This is the floor of a short server rack, and everything stands on it. Take x from the middle, y from the front edge and heights from its top face, which is 98 mm above the floor. Uprights fill a plan 600 wide and 1,058 deep; their 6 x 2 locating tabs enter at x ±284.5, y 229 and 781. Castors hang under two channels, 104 wide, at x ±185. Screwed feet stand at x ±276, y 24 and 1,043, on plates 33 to 38 below the top; a spanner must reach their lock nuts, 46 to 51 below it, from the side. Six M4 screws hold busbar cages at y 1,031, 25.5 either side of x -180, 0 and 180. Support hooks dip 6 mm below the top at x ±270 to ±276, y 202 to 210. Rack and load weigh 400 kg, and two feet may carry it all. Indoors; 500 a year.

Wheels and feet load this part at points, so I take 3 mm steel, laser cut, folded on the brake and powder coated with the welded frame. The deck is 600 x 1,067. All four edges fold down 59 mm, which takes them 21 mm past the foot plates and gives these two walls to be welded to in each corner. The side skirts also turn in by 14 mm to stiffen their lower edges; the end flanges close in between them with 1 mm of play.

At each foot the side skirt and its return have a notch 60 long and 17 high, open at the bottom. It spans the lock nut's height and leaves room to swing an open spanner. The tab slots are 6.3 x 2.3, so the uprights locate themselves for welding. Two 8 x 14 openings clear the support hooks, and six 5.4 mm holes take clinch nuts for the cages. There are also four 30 mm round openings in the deck.

The model, in CadQuery:

```python
"""Base."""

import cadquery as cq

SIDES = (-1, 1)
SHEET = 2
PLATE = 3
WIDTH = 600
DEPTH = 1067
BAY = 539
DECK, SKIRT, SKIRT_RETURN = 98, 59, 14
DECK_HOLE, DECK_HOLES = 30, [(s * 130, y) for y in (30, DEPTH - 30) for s in SIDES]
FRONT_Y, FRONT_DEEP, REAR_Y, BACK_Y = 195, 35, 780, 1058  # faces of the columns
COLUMN_TAB_X, COLUMN_TAB = 15, 6  # tabs in slots of deck and roof space the columns for welding
COLUMN_TABS = [(s * (BAY / 2 + COLUMN_TAB_X), y) for y in (FRONT_Y + FRONT_DEEP - SHEET / 2, REAR_Y + SHEET / 2) for s in SIDES]
WINDOW = (14, 18)
WINDOW_Y = 7
SPANNER_Y, SPANNER_Z = (12, 72), 56  # openings in the side skirts, at the lock nuts
TOE_OUT = 6
PLAY = 0.3
PAIRS = (-180, 0, 180)
CAGE_FOOT_SCREW = (25.5, -27)
CAGE_FEET = [(p + s * CAGE_FOOT_SCREW[0], BACK_Y + CAGE_FOOT_SCREW[1]) for p in PAIRS for s in SIDES]


def block(x, y, z):
    """A box between two values on each axis."""
    size = [abs(b - a) for a, b in (x, y, z)]
    return cq.Workplane("XY").box(*size, centered=False).translate((min(x), min(y), min(z)))


def mirrored(half):
    """The corners of a symmetric outline, from those of its right half."""
    return half + [(-u, v) for u, v in reversed(half)]


def pair(point, middle=0):
    """A point and its mirror image."""
    return [(middle + s * point[0], point[1]) for s in SIDES]


x, bend = WIDTH / 2, 2 * PLATE

# deck with side skirts and their returns
base = (
    block((-x, x), (0, DEPTH), (-SKIRT, 0)).edges("|Y").fillet(bend)
    .cut(block((PLATE - x, x - PLATE), (0, DEPTH), (PLATE - SKIRT, -PLATE)).edges("|Y").fillet(PLATE))
    .cut(block((SKIRT_RETURN - x, x - SKIRT_RETURN), (0, DEPTH), (-SKIRT, PLATE - SKIRT)))
)
for y in (0, DEPTH - bend):
    base = base.cut(block((-x, x), (y, y + bend), (-bend, 0)))

# bends to the end flanges
ends = (
    block((bend - x, x - bend), (0, DEPTH), (-2 * bend, 0)).edges("|X and >Z").fillet(bend)
    .cut(block((bend - x, x - bend), (PLATE, DEPTH - PLATE), (-2 * bend, -PLATE)).edges("|X and >Z").fillet(PLATE))
)
base = base.union(ends)

# the end flanges close in between the sides
edge, toe, step = x - PLATE - 1, x - SKIRT_RETURN - 0.5, PLATE + 0.5 - SKIRT
flange = mirrored([(toe, -SKIRT), (toe, step), (edge - 2.5, step), (edge, step + 2.5), (edge, -bend)])
for y in (PLATE, DEPTH):
    base = base.union(cq.Workplane("XZ", origin=(0, y, 0)).polyline(flange).close().extrude(PLATE))

for s in SIDES:
    for y in (SPANNER_Y, [DEPTH - y for y in SPANNER_Y]):
        base = base.cut(block((s * x, s * (x - SKIRT_RETURN)), y, (-SKIRT, SPANNER_Z - DECK)))

base = (
    base.copyWorkplane(cq.Workplane("XY"))
    .pushPoints(DECK_HOLES).circle(DECK_HOLE / 2).cutBlind(-PLATE)
    .pushPoints(COLUMN_TABS).rect(COLUMN_TAB + PLAY, SHEET + PLAY).cutBlind(-PLATE)
    .pushPoints(pair((BAY / 2 + TOE_OUT / 2, FRONT_Y + WINDOW_Y + WINDOW[0] / 2)))
    .rect(TOE_OUT + 2, WINDOW[0]).cutBlind(-PLATE)  # for the support hooks
    .pushPoints(CAGE_FEET).circle(5.4 / 2).cutBlind(-PLATE)
)

result = base
```
